A robot arm must turn 180 degrees either way on its base and then meet a solid stop. This pin, 208 mm from the turning axis, is the fixed side of that stop. Heights are from the rim of its socket.

- Socket: 66 mm across down to -66, then 62 mm across to its floor at -90.
- An elastic bush, 43 mm bore and 38 mm high, stands on the step at -66. In it the pin can lean sideways until it wedges between rim and wall.
- The moving lug comes down to +104, where it is 17 mm thick. The frame's underside passes at +124.
- The pin must lean far enough for the lug to reach 180 degrees from both sides.
- Drive torque at the stop: 7,000 N m at peak.
- Open to coolant; 400 a year.

The force is 7,000 / 0.208 = 34 kN, about 113 mm above the rim, so I want the thickest pin that can still lean. At 44 mm it tips 12.5 degrees before it wedges. That moves it 33 mm at the lug's lower edge, where half the lug and half the leaning pin need 31 mm.

The pin is 206 mm long. It stands from -84 to +122, so it overlaps the lug by 18 mm and clears the frame by 2 mm. It is 1 mm larger than the bush's bore, which holds it upright.

A blow at full torque puts about 450 MPa on the pin at the rim. That is above the yield of C45 bar, so it bends, but the section doesn't fold. I accept this: the pin is the cheap part and pulls out upwards.

Bright bar already has the right diameter. It is sawn, faced, chamfered 2 mm at the top and painted.

The part in CadQuery (millimetres):

```python
"""Stop pin, upright; z = 0 is its foot, 84 mm below the rim of the socket."""

import cadquery as cq

LEAD_IN = 0.5  # chamfer on seats and shaft ends

pin = (
    cq.Workplane("XY")
    .circle(44 / 2)
    .extrude(204 + 2)
    .faces("<Z").edges().chamfer(LEAD_IN)
    .faces(">Z").edges().chamfer(2)
)

result = pin
```
